This seal lies between the lid and the box of an outdoor isolator, and must keep out strong water jets (IP66) from −25 to +40 °C. Positions are from the lid's centre.
- Lid: a flat rim 96.8 mm square with 5.7 mm corner radii. The seal must stay on it when the lid is taken off and turned over.
- Box: a flat ledge with a bead 1 mm wide and 0.5 mm high. Its centreline is 89.6 mm square, and at each corner it turns inward round the lid screw, 3.9 mm from the screw's axis.
- Hard stops leave 1.5 mm between the rim and the top of the bead.
- The box's outer lip is 98.8 mm square inside.
- Four lid screws on an 84 mm square, with 3.5 mm threads and 4.3 mm shanks, must not fall out of the open lid.
- 50,000 a year are needed.

Because hard stops set the gap, thickness alone decides the squeeze. A 2 mm web closed to 1.5 mm over the bead is squeezed 25%. Beside the bead the gap is 1.5 + 0.5 = 2 mm, so the rubber there is hardly loaded and the screws work only on a narrow line.

Silicone stays soft at −25 °C and stands weather. The gasket is compression moulded and parted round its edge, away from the sealing faces.

A lip 0.8 mm thick and 3.5 mm deep grips the lid's rim. It is 96.2 mm square inside, so it is stretched by 0.6 mm and needs no glue. Stretched, it measures about 98.4 mm outside, which leaves 0.2 mm a side within the box's lip.

The screw holes are 3.9 mm. The threads pass freely, but the 4.3 mm shanks are gripped and the screws stay with the lid. The opening is 86 mm square with 12 mm cut off its corners, so the web reaches inside the bead all the way round.

The model, in FreeCAD:

```python
"""Gasket. The lid's centre is at x = 0, y = 6; its rim is at z = 31, and +z points into the box."""

import FreeCAD as App
import Part
from FreeCAD import Vector

SIDES = (-1, 1)
SCREW_PITCH = 84
LID_W = 96.8
LID_H = 31
LID_R = 5.7
LID_Y = 6
GASKET_HOLE = 3.9
GASKET_W, GASKET_T, GASKET_LIP, GASKET_OPEN, GASKET_CORNER = 97.8, 2, 3.5, 86, 12
CORNERS = [(i * SCREW_PITCH / 2, j * SCREW_PITCH / 2) for j in SIDES for i in SIDES]
LID_CORNERS = [(x, y + LID_Y) for x, y in CORNERS]


def pad(length, width, radius, z0, z1, at=(0, 0)):
    """Pad or pocket with round corners."""
    x, y = at
    box = Part.makeBox(length, width, z1 - z0, Vector(x - length / 2, y - width / 2, z0))
    upright = [e for e in box.Edges if e.BoundBox.ZLength > (z1 - z0) / 2]
    return box.makeFillet(radius, upright)


middle, face = (0, LID_Y), LID_H + GASKET_T
gasket = pad(GASKET_W, GASKET_W, LID_R + (GASKET_W - LID_W) / 2, LID_H - GASKET_LIP, face, middle)
gasket = gasket.makeFillet(0.5, [e for e in gasket.Edges if e.CenterOfMass.z > face - 0.01])
gasket = gasket.cut(pad(LID_W - 0.6, LID_W - 0.6, LID_R - 0.3, LID_H - GASKET_LIP, LID_H, middle))  # the lip is stretched over the lid's rim

a = GASKET_OPEN / 2
b = a - GASKET_CORNER
outline = [(a, -b), (a, b), (b, a), (-b, a), (-a, b), (-a, -b), (-b, -a), (b, -a), (a, -b)]
opening = Part.Face(Part.makePolygon([Vector(x, y + LID_Y, LID_H) for x, y in outline]))
gasket = gasket.cut(opening.extrude(Vector(0, 0, GASKET_T)))
for x, y in LID_CORNERS:
    gasket = gasket.cut(Part.makeCylinder(GASKET_HOLE / 2, GASKET_T, Vector(x, y, LID_H)))

result = gasket.removeSplitter()
Part.show(result)
```
